- Rubber-like tread of one free-turning roller in a mecanum toy wheel. It must grip smooth floors and roll without bumps.
- Nine rollers make a wheel with a tread radius of 43.5 mm. Roller axes lie 36.2 mm from the wheel's axis and slant at 45 degrees.
- It sits on a polypropylene core, 35.4 mm long. From the core's middle: a flange 9.8 mm across and 2 mm wide, then a body that tapers from 7.8 to 7.4 mm at each end.
- Fixed lugs stand 17.9 mm from the middle at both ends and must not be rubbed.
- Load: up to 34 N on one roller, with side forces as the car slides and spins.
- 3.6 million a year.

The outline comes from the wheel's circle. At 16.4 mm from its middle, the slanted axis is √(36.2² + 16.4²/2) = 38.0 mm from the wheel's axis. That leaves 5.5 mm to the tread, or 5.6 mm measured square to the slanted axis. The tyre is therefore 14.6 mm thick in the middle, 11.2 mm at the ends, and curved between.

- I mould TPE directly over the core. It bonds to polypropylene, and 3.6 million sleeves a year need not be stretched on by hand.
- The flange is buried in the rubber and stops the tyre creeping along the core if the bond tires.
- The tyre is 32.8 mm long. That leaves 1.3 mm of bare core at each end for the mould to shut on, and keeps the rubber 1.5 mm from the lugs.
- Rubber is 1.9 mm thick at the ends. A groove 1.2 mm wide and 1 mm deep runs round the middle, with 1.4 mm left over the flange.
- The end edges are rounded by 0.6 mm.

The part in build123d (millimetres):

```python
"""Roller tyre."""

from build123d import *

ROLLER_D = 14.6
ROLLER_END_D = 11.2
TYRE_L = 32.8
GROOVE_W, GROOVE_DEPTH = 1.2, 1
CORE_L, CORE_D, COLLAR_D = 35.4, 7.8, 7.4
KEY_D, KEY_W = 9.8, 2  # a flange round the core's middle keys the tyre


def outline(points, r=0, plane=Plane.XY):
    """A polygon as a face, with corners of radius r."""
    face = Face(Wire.make_polygon([(*p, 0) for p in points]))
    return plane * (face.fillet_2d(r, face.vertices()) if r else face)


def turned(points, arc=360):
    """A profile (r, z), revolved about z."""
    return Solid.revolve(outline(points, plane=Plane.XZ), arc, Axis.Z)


def cut(*shapes):
    add(list(shapes), mode=Mode.SUBTRACT)


def core_skin():
    """The outside of a roller's core (r, z), from end to end."""
    half = [(KEY_D / 2, 0), (KEY_D / 2 - 0.05, KEY_W / 2), (CORE_D / 2, KEY_W / 2), (COLLAR_D / 2, CORE_L / 2)]
    return [*[(r, -z) for r, z in half[:0:-1]], *half]


def core_room():
    return turned([(0, -CORE_L / 2), *core_skin(), (0, CORE_L / 2)])


end, r = TYRE_L / 2, ROLLER_D / 2
with BuildPart() as tyre:
    with BuildSketch(Plane.XZ):
        with BuildLine():
            ThreePointArc((ROLLER_END_D / 2, -end), (r, 0), (ROLLER_END_D / 2, end))
            Polyline((ROLLER_END_D / 2, end), (0, end), (0, -end), (ROLLER_END_D / 2, -end))
        make_face()
        with Locations((r, 0)):
            Rectangle(2 * GROOVE_DEPTH, GROOVE_W, mode=Mode.SUBTRACT)
    revolve(axis=Axis.Z)
    fillet([e for e in tyre.edges().filter_by(GeomType.CIRCLE) if abs(e.radius - ROLLER_END_D / 2) < 0.01], 0.6)
    cut(core_room())

result = tyre.part
```
